One finger press on this piece must free a centrifuge's lid, and the lid must also be able to slam shut past it unaided. Distances run along the button's axis from two stop ribs in the housing that end its return. The housing's skin, with a 12.5 mm hole, is 13 mm in front. A fixed wall 14 mm wide stands 5 mm behind; against it rests a spring, 7.5 mm across and 20.5 mm long as fitted, giving 2 to 3.5 N.

The lid's lip has its edge 5.9 mm in front and its top face 12.8 mm above the axis, pushing up with about 3 N. To reach it there is a window 7.5 mm wide, from 12.9 to 18.4 mm above the axis. A floor 7 mm below the axis runs back to 14.5 mm behind the ribs. Travel should stay under 4 mm. 20,000 a year.

Acetal slides on ABS without grease, and moulding button, plate and catch in one leaves nothing to join.

The 2 mm plate rests on the ribs and meets the wall after 3 mm. The catch reaches 7.4 mm forward, so it covers the lip by 1.5 mm, and a full press clears it by as much again. Its front slopes at 24°, so the closing lip drives the latch back by itself.

The lip pushes up in front of the plate and would tip the latch. Two runners, 9 mm long, pass either side of the wall and bear on the floor behind to stop that.

The 12 mm button is bored 8.2 mm to house the spring, which keeps the spring's force on the finger's line. This bore and the hollow in the catch both open to the rear, so one core draws them along the button's axis.

The part in OpenSCAD (millimetres):

```openscad
// Latch. Button, plate and catch in one; its origin is on the button's axis, at the plate's front.

$fn = 96;
eps = 0.01;

draft = 0.7;
button_d = 12;
button_y = -96;
button_z = 39;
catch_w = 7;
catch_y = -85.4;
catch_z = 52;
catch_top = 57.2;
catch_ramp = 2.1;
latch_y = -78;
latch_t = 2;
latch_w = 19;
runner_l = 9;
guide_z = 32;
latch_spring_y = button_y + 2.5;

tip = button_y - latch_y;
low = catch_z - button_z;
top = catch_top - button_z;
nose_y = catch_y - latch_y;
foot = guide_z + 0.1 - button_z;

function unit(v) = v / norm(v);

// A drafted boss or core pin: d across at z0, wider toward z1.
module post(d, z0, z1, taper = draft) {
    h = z1 - z0;
    translate([0, 0, z0])
        cylinder(h = h, r1 = d / 2, r2 = d / 2 + h * tan(taper));
}

// A drafted rib or pocket: w by l at z0, wider toward z1.
module pad(at, w, l, z0, z1, taper = draft) {
    h = z1 - z0;
    grow = h * tan(taper);
    translate([at.x, at.y, z0])
        linear_extrude(h, scale = [1 + 2 * grow / w, 1 + 2 * grow / l])
            square([w, l], center = true);
}

// A side profile (y, z), drawn along X.
module prism(points, x0, x1) {
    translate([x0, 0, 0])
        rotate([90, 0, 90])
            linear_extrude(x1 - x0)
                polygon(points);
}

// A disc across the catch, r in radius, with its rims rounded by rim
module rounded_disc(r, rim) {
    x = r - rim;
    y = catch_w / 2 - rim;
    rotate([0, 90, 0])
        rotate_extrude()
            polygon(concat(
                [[0, -catch_w / 2]],
                [for (a = [-90:5:0]) [x + rim * cos(a), -y + rim * sin(a)]],
                [for (a = [0:5:90]) [x + rim * cos(a), y + rim * sin(a)]],
                [[0, catch_w / 2]]
            ));
}

module catch() {
    r = 0.6;
    corner = [nose_y + catch_ramp, top - 0.05];
    up = unit(corner - [nose_y, low + 0.4]);
    back = unit([1, top] - corner);
    n1 = [up.y, -up.x];
    n2 = [back.y, -back.x];
    centre = corner + r * (n1 + n2) / (1 + n1 * n2);
    intersection() {
        prism([[1, low], [nose_y, low + 0.05], [nose_y, top + 1], [1, top + 1]], -catch_w, catch_w);
        // The ramp and the top, with rounded edges
        hull()
            for (p = [centre, centre - 20 * up, centre + 20 * back])
                translate([0, p.x, p.y])
                    rounded_disc(r, 0.5);
    }
}

module button() {
    dome_r = 28;
    start = [0, tip];
    end = [button_d / 2 - 0.15, tip + 0.6];
    chord = end - start;
    centre = (start + end) / 2
        + sqrt(pow(dome_r, 2) - pow(norm(chord) / 2, 2)) * unit([-chord.y, chord.x]);
    side = [button_d / 2 + 0.02, 1] - end;
    front = end - side * 0.1;
    rear = end + side * 1.3;
    rotate([-90, 0, 0])
        rotate_extrude()
            intersection() {
                offset(r = 1.4) offset(delta = -1.4)
                    intersection() {
                        translate(centre) circle(dome_r, $fn = 720);
                        polygon([[-button_d / 2, front.y], front, rear, [-button_d / 2, rear.y]]);
                    }
                translate([0, tip - 1]) square([button_d, 2 - tip]);
            }
}

module latch_hollows() {
    // The spring's seat in the button, and the coring of the catch
    rotate([-90, 0, 0]) {
        post(8.2, latch_spring_y - latch_y, latch_t + eps);
        pad([0, button_z - (catch_z + catch_top) / 2], catch_w - 3, 2, -3.5, latch_t + eps);
    }
}

difference() {
    union() {
        button();
        prism([[0, foot], [latch_t, foot], [latch_t, top], [0.2, top]], -latch_w / 2, latch_w / 2);
        for (s = [-1, 1])  // runners, which keep it from cocking under the lid's push
            translate([s * (latch_w / 2 - 1), 0, foot + 2.5])
                rotate([-90, 0, 0])
                    pad([0, 0], 2, 5, latch_t, latch_t + runner_l, -0.5);
        catch();
    }
    latch_hollows();
}
```
